A clamped seam on a robot's forearm needs a cover that keeps out dust and splashes and hides the clamp's gaps and screw heads. The clamp is 93.6 mm across and 10.6 mm wide, centred on the seam; on both sides stand the arm's skins, 96 mm across, with their shoulders 11 mm apart. The seam doesn't turn. The cover has to pass over a 96 mm skin to reach its place and come off again for repairs, without tools or adhesive. Each arm has one such seam, and 3,000 arms are built a year.

Something that must pass over 96 mm and then grip 93.6 mm has to stretch, so this is an endless band of NBR. Its free bore is 92.1 mm. That means 4% stretch on the way over the skin and 1.6% left in place, enough to hold it down all round.

The band is 11.2 mm wide over its edges, 0.1 mm more on each side than the gap between the shoulders, so once it is stretched in place the edges just meet the rims of both skins; how well they seal there has to be tested. The edges are thin lips near the outside, while the inner face is only 8 mm wide. The band therefore settles on the clamp and doesn't jam between the shoulders. The middle is 2.15 mm thick and stands a little proud of the skins.

It is pressed in a mould, which forms the lips without any cutting.

The model, in CadQuery:

```python
"""Forearm flat ring."""

import cadquery as cq

FLAT_RING = 1.2
FLAT_RING_GRIP = 0.75
FLAT_RING_LIP = 0.1

r = 48
band = 11

tip = band / 2 + FLAT_RING_LIP
edge = [
    (r + 0.2, tip - 0.7),
    (r - 0.4, tip),
    (r - 0.8, tip),
    (r - 0.9, tip - 0.9),
    (r - FLAT_RING - FLAT_RING_GRIP, tip - 1.6),
]
points = edge + [(x, -z) for x, z in reversed(edge)]

section = cq.Sketch().polygon(points + points[:1]).vertices(">X").fillet(0.5)

band_ring = cq.Workplane("XZ").placeSketch(section).revolve(360, (0, 0, 0), (0, 1, 0))

result = band_ring
```
